Each rotor head of our trowelling robot tilts inside a rectangular gimbal. This part is the gimbal's inboard end, the one that the drive passes through; 40 a year.

The datum is the bearing's centre. A 55 × 72 × 9 ball bearing round the drive sleeve must sit flush with the face toward the head. The gimbal's side members bear on the part's two ends, at 63 mm left and right. At each end they bring two M6 screws, 11 mm above and below centre, and one 6 mm dowel on the centre line that goes 8 mm in. All three lie 6 mm behind the face toward the head. The side members are 40 mm high.

The radial load on the bearing reaches 1.3 kN, or 2 kN at the tilt servos' current limit, and changes direction as the robot steers. The bearing must stay square to the ends, or the tilt will bind. The space is covered but damp.

The bearing seat and the two end faces have to agree, so I mill the part from 6061-T6 plate and cut them on one machine. The load is small for the size; thickness follows from the details. At 12 mm, a 9 mm bearing keeps a 3 mm lip behind it, and an M6 thread in the edge has 3 mm of metal on either side.

The seat is bored 0.02 mm under 72, for a press fit that a changing load can't work loose. The lip's bore is 68 mm, which supports the outer ring and clears the inner one.

The outline is an eight-sided plate, 126 mm wide. Its ends are 40 mm high to match the side members. It rises to 92 mm in the middle, so at least 10 mm of metal remains round the seat. The threads are 15 mm deep, and their drilled holes stop about 9 mm short of the bearing. The dowel holes are blind, so a dowel can't slip through toward the bearing.

The model, in CadQuery:

```python
"""Inner plate. The bearing's axis is z, and y is the height; z = 0 is the face away from the head, z = 12 the one toward it."""

import cadquery as cq

N7 = 0.02  # bearing seats in light-alloy housings, under size
DOWEL, DOWEL_L = 6, 16  # ISO 2338, half in each piece
PLATE = 12
GIMBAL_Y = 63  # half the inner width
GIMBAL_BAR = 20  # half the height of the side plates
GIMBAL_BOLT = 11
PIN_BEARING_W = 9
BIG_BEARING = 72
COARSE = {2.5: 0.45, 3: 0.5, 4: 0.7, 5: 0.8, 6: 1, 8: 1.25, 10: 1.5, 12: 1.75}
TAP_DRILL = {2.5: 2.05, 3: 2.5, 4: 3.3, 5: 4.2, 6: 5, 8: 6.8, 10: 8.5, 12: 10.2}


def blind_hole(d, depth, drill_d, drill_depth):
    """A blind hole from the plate's +x edge, with what the drill leaves under it."""
    return (
        cq.Workplane("XY")
        .polyline([
            (GIMBAL_Y, 0),
            (GIMBAL_Y, d / 2),
            (GIMBAL_Y - depth, d / 2),
            (GIMBAL_Y - depth, drill_d / 2),
            (GIMBAL_Y - drill_depth, drill_d / 2),
            (GIMBAL_Y - drill_depth - 0.3 * drill_d, 0),
        ])
        .close()
        .revolve(360, (0, 0, 0), (1, 0, 0))
        .translate((0, 0, PLATE / 2))
    )


def dowel_seat():
    """A blind reamed hole for half a dowel."""
    depth = DOWEL_L / 2 + 0.5
    return blind_hole(DOWEL, depth, DOWEL - 0.2, depth + 0.55)


def edge_joint(apart, depth):
    """Two tapped holes in a plate's edge, with a dowel between them."""
    tap = blind_hole(6, depth, TAP_DRILL[6], depth + 3 * COARSE[6])
    return (
        dowel_seat()
        .union(tap.translate((0, -apart, 0)))
        .union(tap.translate((0, apart, 0)))
    )


gimbal_end = edge_joint(GIMBAL_BOLT, 15)

half = [(GIMBAL_Y, -GIMBAL_BAR), (GIMBAL_Y, GIMBAL_BAR), (22, 46)]
corners = half + [(-x, y) for x, y in half[::-1]] + [(-22, -46), (22, -46)]

result = (
    cq.Workplane("XY")
    .polyline(corners)
    .close()
    .extrude(PLATE)
    .faces(">Z")
    .workplane(origin=(0, 0, PLATE))
    .cboreHole(BIG_BEARING - 4, BIG_BEARING - N7, PIN_BEARING_W)
    .cut(gimbal_end)
    .cut(gimbal_end.mirror("YZ"))
)
```
